One upright of a surveying instrument holds a telescope bearing and the motor that tilts the telescope. Design the piece that carries both. Datum: the bearing's outer face; outward is positive.
- Upright: seat face at -2, bore 56, four M4 threads on radius 48.
- Bearing: in a steel liner, 50.97 outside, from -16.5 to 0. A shaft seal, 51 x 2.5, follows, down to -19. The telescope turns at -20.5.
- Wave spring: 46.6 x 40, from 0 to +1.5, pushes the bearing inward with 60 N.
- Motor: stator 60 x 13 from +4; rotor 44 across, also from +4, on a hub that begins at 0, 31 across, and is 34 across from +3. Peak torque 0.25 N m.
- A cover plate at +27 has three M3 screws on radius 33.5.
- Radial load 30 N, which is half of a 2 kg telescope at three times gravity.
- -20 to +50 °C; 600 a year.

Everything here is round about one axis and the loads are small, so it is turned from thick 6061-T6 tube in two chuckings, and the holes follow on the mill.

A pilot of 55.97 centres it in the upright, and a flange of 104 x 5 takes the four screws. The 51 mm bore for liner and seal leaves a nose wall of 2.5.

Between bearing and motor stands a thin floor. Its inner side, at +1.5, backs the wave spring; its outer side, at +4, seats the stator. Out to a diameter of 46 it is sunk by 0.8, so the 44 mm rotor turns clear, and its 41 mm hole passes the hub.

The cup is 74 outside and 60.05 inside. That wall of 7 holds the M3 threads with 2 mm of metal on either side, and the 0.05 of play is for the stator's adhesive.

CAD program (CadQuery, mm):

```python
"""Motor housing. Its bearing slides in the liner, so the wave spring keeps the preload in frost and sun. The floor seats the stator, and is sunk under the rotor."""

import cadquery as cq

BEARING_D = 47
LINER_D = 51
MOUNT_D, MOUNT_LOW, MOUNT_TOP, MOUNT_BOLT_R, PILOT_D = 104, -2, 3, 48, 56
MOTOR_Z = 4
ELEVATION_MOTOR_D = 60
BEARING_Y = 56
CUP_D = 74
CUP_L = 27
SCOPE_Y = 35.5
PITCH = {2: 0.4, 2.5: 0.45, 3: 0.5, 4: 0.7, 5: 0.8, 6: 1}

NOSE_Z = SCOPE_Y + 1.5 - BEARING_Y
SPRING_L, ROTOR_ROOM_D, ROTOR_ROOM_Z = 1.5, 46, MOTOR_Z - 0.8

liner_r = LINER_D / 2
pilot_r = (PILOT_D - 0.03) / 2
mount_r = MOUNT_D / 2
cup_r = CUP_D / 2
motor_r = (ELEVATION_MOTOR_D + 0.05) / 2
bearing_r = (BEARING_D + 0.2) / 2

# Half section (radius, height), chamfers included
profile = [
    (liner_r, NOSE_Z + 0.3),
    (liner_r + 0.3, NOSE_Z),
    (pilot_r - 0.5, NOSE_Z),
    (pilot_r, NOSE_Z + 0.5),
    (pilot_r, MOUNT_LOW),
    (mount_r - 0.4, MOUNT_LOW),
    (mount_r, MOUNT_LOW + 0.4),
    (mount_r, MOUNT_TOP - 0.4),
    (mount_r - 0.4, MOUNT_TOP),
    (cup_r, MOUNT_TOP),
    (cup_r, CUP_L - 0.4),
    (cup_r - 0.4, CUP_L),
    (motor_r + 0.5, CUP_L),
    (motor_r, CUP_L - 0.5),
    (motor_r, MOTOR_Z),
    (ROTOR_ROOM_D / 2, MOTOR_Z),
    (ROTOR_ROOM_D / 2, ROTOR_ROOM_Z),
    (41 / 2, ROTOR_ROOM_Z),
    (41 / 2, SPRING_L),
    (bearing_r, SPRING_L),
    (bearing_r, 0),
    (liner_r, 0),
]
body = cq.Workplane("XZ").polyline(profile).close().revolve(360, (0, 0, 0), (0, 1, 0))

# Mount bolts
body = (
    body.copyWorkplane(cq.Workplane("XY", origin=(0, 0, MOUNT_TOP)))
    .polarArray(MOUNT_BOLT_R, 45, 360, 4)
    .hole(4.5, MOUNT_TOP - MOUNT_LOW)
)

# Cup taps; the core drill of a thread goes three pitches further
for d, depth in ((3, 7), (3 - PITCH[3], 7 + 3 * PITCH[3])):
    body = (
        body.copyWorkplane(cq.Workplane("XY", origin=(0, 0, CUP_L)))
        .polarArray(33.5, 90, 360, 3)
        .hole(d, depth)
    )

result = body
```
